Each rear lamp of a toy truck needs a clear window. It is for looks only; no light stands behind it.

The lamp housing has a four-sided opening. From its lower inner corner, in mm, the corners are at 0/0, 4.1/0, 7.4/9.9 and 2.2/9.9. Behind the opening is a flat seat, and the pocket at that seat is 0.8 mm larger than the opening on every side. The corners are rounded, to a radius of 0.5 mm in the opening and 1.3 mm in the pocket. The pocket widens slightly toward the back, where it is open, and is 4.1 mm deep. The lens goes in from there and is glued to the housing, which is ABS. The left lamp is the mirror image of the right.

Expect knocks from furniture and poking fingers. Two lenses a truck makes 60,000 a year.

Left and right openings are mirror images, which would normally mean two lenses. I make the lens a plain plate, flat on both faces and without draft, so turning it over gives the other hand. One cavity shape then serves both lamps and nobody can mix them up.

The material is PC, because it is clear and takes knocks without splintering. At 1.5 mm thick the plate fills well and lies wholly inside the pocket.

The outline is 0.7 mm larger than the opening on three sides, so it rests on the seat and has 0.1 mm of play in the pocket. At the top it is only 0.35 mm larger. The gate sits on that edge, and the extra room keeps its mark from holding the lens off its place.

The model, in OpenSCAD:

```openscad
// Lamp lens. Flat on both faces, so that turned over it serves the other side.
//
// Drawn as the right lamp's: x outward from the truck's middle, y up the tail panel's face from its foot, z = 0 midway through the plate.
// The opening's lower inner corner, 0/0 in the brief, is at 45.4/17.4 here.

$fn = 96;

LAMP_WINDOW = [[45.4, 17.4, 0.5], [49.5, 17.4, 0.5], [52.8, 27.3, 0.5], [47.6, 27.3, 0.5]];  // x, y, radius
LENS_T = 1.5;
LENS_LAP = [0.7, 0.7, 0.35, 0.7];  // beyond the window, side k starts at corner k; room for the gate's mark at the top

function point(corner) = [corner[0], corner[1]];
function unit(v) = v / norm(v);

// Corner k moved inward from the side before it and the side after it.
function inset(corners, k, before, after) =
    let (
        count = len(corners),
        here = point(corners[k]),
        way_in = unit(here - point(corners[(k + count - 1) % count])),
        way_out = unit(point(corners[(k + 1) % count]) - here)
    )
    here + (way_out * before - way_in * after) / cross(way_in, way_out);

// A convex, counterclockwise outline moved outward by one distance for each side, its corners rounded.
module outline(corners, lap) {
    count = len(corners);
    hull()
        for (k = [0 : count - 1]) {
            before = lap[(k + count - 1) % count];
            after = lap[k];
            radius = corners[k][2] + min(before, after);
            translate(inset(corners, k, radius - before, radius - after))
                circle(r = radius);
        }
}

module lens() {
    translate([0, 0, -LENS_T / 2])
        linear_extrude(height = LENS_T)
            outline(LAMP_WINDOW, LENS_LAP);
}

lens();
```
